Inside a low parcel robot, one frame on the base plate must tie the tray's hinge to its tilt drive. Datum: base plate's top at mid-axle; x forward, y left, in mm.

- Base: six M5 screws from below, x = -100, -76, 90, y = ±139.5.
- Drive plate: top at z = 81, M4 threads at x = 82, y = -104.5 and -60.5.
- Two hinge blocks on a face at y = -130: M5 at x = ±61, z = 51 and 65, adjustable in height. Pull up to 450 N.
- Clear of: 60 mm gearboxes along y at z = 25, moving ±4; swing arms beyond y = ±148; pivot blocks from x = 107, y = ±132 to ±147; battery behind x = -55, 210 wide, top at z = 98, with a bay on its front, 140 wide, that reaches x = -43 and must pass when the battery is lifted out; lifting arms, 8 thick, at x = ±48, right of y = -82, above z = 82 where they cross y = -130; crank and link, x = 50 to 68, which rise above z = 81 right of y = -57; circuit board ahead of x = 44, left of y = 46.
- Cover ribs at z = 101.
- Cables need tying points. No welding.

One bent sheet can be both the wall for the hinge and the roof over the drive plate, so the force between them stays in one piece without a weld. I use 2 mm S355, laser cut, bent to a hat 220 mm long and zinc-plated. Its walls' outer faces are 260 mm apart and its underside is at 81 mm, on the drive plate.

The rest is clearance. The roof starts at x = -42, clear of the tall battery and the rear lifting arm. Each wall has an arch 68 mm wide and 62 mm high; that leaves 3 mm over a gearbox at the top of its travel. The feet are interrupted beside the swing arms and pivot blocks. A corner of the roof is cut away over the circuit board, and an opening lets the front arm, crank and link through.

The hinge blocks' holes are upright slots, 7 x 5.5 mm, which give the M5 screws 2 mm of setting, 1 mm each way. The feet have 6.4 mm holes for clinch nuts, since the screws come from below. Twelve pairs of small slots take cable ties.

CAD program (build123d, mm):

```python
"""Bridge. Heights count from the floor, 15 below the base plate's top."""

import math
from build123d import *

def polar(radius, degrees, centre=(0, 0)):
    return (centre[0] + radius * math.cos(math.radians(degrees)), centre[1] + radius * math.sin(math.radians(degrees)))


SIDES = (1, -1)  # left and right, or front and rear
CLEAR = {3: 3.4, 4: 4.5, 5: 5.5, 6: 6.6}  # ISO 273 medium
CLINCH_HOLE = {3: 4.2, 5: 6.4}
LENGTH = 480
WIDTH = 390
TOP = 126
PAN_Z = 10
PAN_T = 5
PAN_TOP = PAN_Z + PAN_T
WHEEL_D = 80
AXLE_Z = WHEEL_D / 2
PIVOT_X = 124
PILLOW_ENDS = (-17, 24)
SHEET, BEND_R = 2, 2
BRIDGE_X, BRIDGE_Y, DECK_Z, DECK_X, WALL_TOP, FOOT_W = 110, 130, 98, 42, 92, 17
FOOT_GAPS = [(-66, 72), (PIVOT_X + PILLOW_ENDS[0] - 3, PIVOT_X)]
BRIDGE_SCREWS = [(x, side * (BRIDGE_Y + 9.5)) for side in SIDES for x in (-100, -76, 90)]
WALL_TIES = [*[(x, side, 82) for x, side in ((-70, 1), (-24, 1), (70, 1), (-100, -1))], (-56, -1, 48)]  # the last leads the logic harness under the hinge arm
DECK_TIES = {"logic 1": (-26, -100, 90), "logic 2": (0, -66, 90), "logic 3": (60, -34, 0),
             "right power": (50, 0, 90), "right encoder": (32, 16, 90), "left encoder": (68, 35, 0), "light": (92, 24, 0)}
HINGE, TILT = (-160, 110), 60
ROCKER, ROCKER_ANGLE, CRANK, LINK = 60, -5, 30, 72  # the hinge blocks are set in their slots until the arms' seats lie level at dead centre
LINK_ANGLE = ROCKER_ANGLE + TILT / 2 - 90
ROCKER_PIN = polar(ROCKER, ROCKER_ANGLE, HINGE)
CRANK_AXIS = polar(LINK - CRANK, LINK_ANGLE, ROCKER_PIN)
LEVER_X = 44
LEVER_T = 8
BLOCK_X = LEVER_X + LEVER_T + 1.5
BLOCK_T = 15
BLOCK_SCREWS = (66, 80)
BLOCK_SLOT = 7
PLATE_X = 72
PLATE_T = 15
PLATE_SCREWS = [(PLATE_X + PLATE_T - 5, CRANK_AXIS[0] + side * 22) for side in SIDES]


def span(u0, u1, v0, v1, radius=0):
    """A rectangle between two pairs of limits."""
    face = Face.make_rect(abs(u1 - u0), abs(v1 - v0)).moved(Pos((u0 + u1) / 2, (v0 + v1) / 2))
    return face.fillet_2d(radius, face.vertices()) if radius else face


def near(vertices, *points):
    return [min(vertices, key=lambda v: math.dist((v.X, v.Y), p)) for p in points]


def bent_section(*middle):
    """The section of a sheet whose middle line turns square corners."""
    points = [Vector(p) for p in middle]
    ways = [(b - a).normalized() for a, b in zip(points, points[1:])]
    normals = [Vector(-w.Y, w.X) for w in ways]
    shifts = [normals[0], *(a + b for a, b in zip(normals, normals[1:])), normals[-1]]
    turns = [a.cross(b).Z for a, b in zip(ways, ways[1:])]
    left, right = ([p + s * side * SHEET / 2 for p, s in zip(points, shifts)] for side in SIDES)
    with BuildSketch() as section:
        Polygon(*right, *left[::-1], align=None)
        for turn, a, b in zip(turns, left[1:], right[1:]):
            inner, outer = (a, b) if turn > 0 else (b, a)
            fillet(near(section.vertices(), (outer.X, outer.Y)), BEND_R + SHEET)
            fillet(near(section.vertices(), (inner.X, inner.Y)), BEND_R)
    return section.sketch


def hat_section(inside, under, foot, base):
    """A hat: legs 'inside' from the middle, its top's underside at 'under', feet out to 'foot' on the height 'base'."""
    half = [(foot, base + SHEET / 2), (inside + SHEET / 2, base + SHEET / 2), (inside + SHEET / 2, under + SHEET / 2)]
    return bent_section(*half, *[(-y, z) for y, z in half[::-1]])


BLOCK_BOLTS = [(end * (BLOCK_X + BLOCK_T / 2), z) for end in SIDES for z in BLOCK_SCREWS]


def tie_slots():
    with BuildSketch() as slots:
        with Locations((0, 3.5), (0, -3.5)):
            SlotOverall(6, 2.5)
    return slots.sketch


with BuildPart() as opening:  # for rocker, link and crank
    extrude(span(DECK_X, PLATE_X - 1, -WIDTH, -48).moved(Pos(0, 0, WALL_TOP)), amount=10)
    fillet(opening.edges(), 1.5)
with BuildPart() as bridge:
    with BuildSketch(Plane.YZ):
        add(hat_section(BRIDGE_Y - SHEET, DECK_Z - SHEET, BRIDGE_Y + FOOT_W, PAN_TOP))
    extrude(amount=BRIDGE_X, both=True)
    with BuildSketch(Plane.XZ):  # room for the battery, the swing arms and the gearboxes
        add([span(-BRIDGE_X - 9, -DECK_X, WALL_TOP, TOP, 1.5), *[span(*gap, 0, PAN_TOP + 6, 1.5) for gap in FOOT_GAPS]])
        SlotCenterToCenter(2 * AXLE_Z + 6, 68, rotation=90)
    extrude(amount=WIDTH, both=True, mode=Mode.SUBTRACT)
    with BuildSketch(Plane.XY.offset(WALL_TOP)):
        add(span(DECK_X, LENGTH, 44, WIDTH, 6))  # over the driver board
        with Locations(*PLATE_SCREWS):
            Circle(CLEAR[4] / 2)
        with Locations(*[Location((x, y), angle) for x, y, angle in DECK_TIES.values()]):
            add(tie_slots())
    extrude(amount=10, mode=Mode.SUBTRACT)
    add(opening.part, mode=Mode.SUBTRACT)
    for side in SIDES:
        with BuildSketch(Plane.XZ.offset(-side * BRIDGE_Y)):
            with Locations(*[(x, z) for x, wall, z in WALL_TIES if wall == side]):
                add(tie_slots())
            if side < 0:
                with Locations(*BLOCK_BOLTS):
                    SlotOverall(BLOCK_SLOT, CLEAR[5], rotation=90)
        extrude(amount=2 * SHEET, both=True, mode=Mode.SUBTRACT)
    with Locations(*BRIDGE_SCREWS):
        Hole(CLINCH_HOLE[5] / 2)

result = bridge.part
```
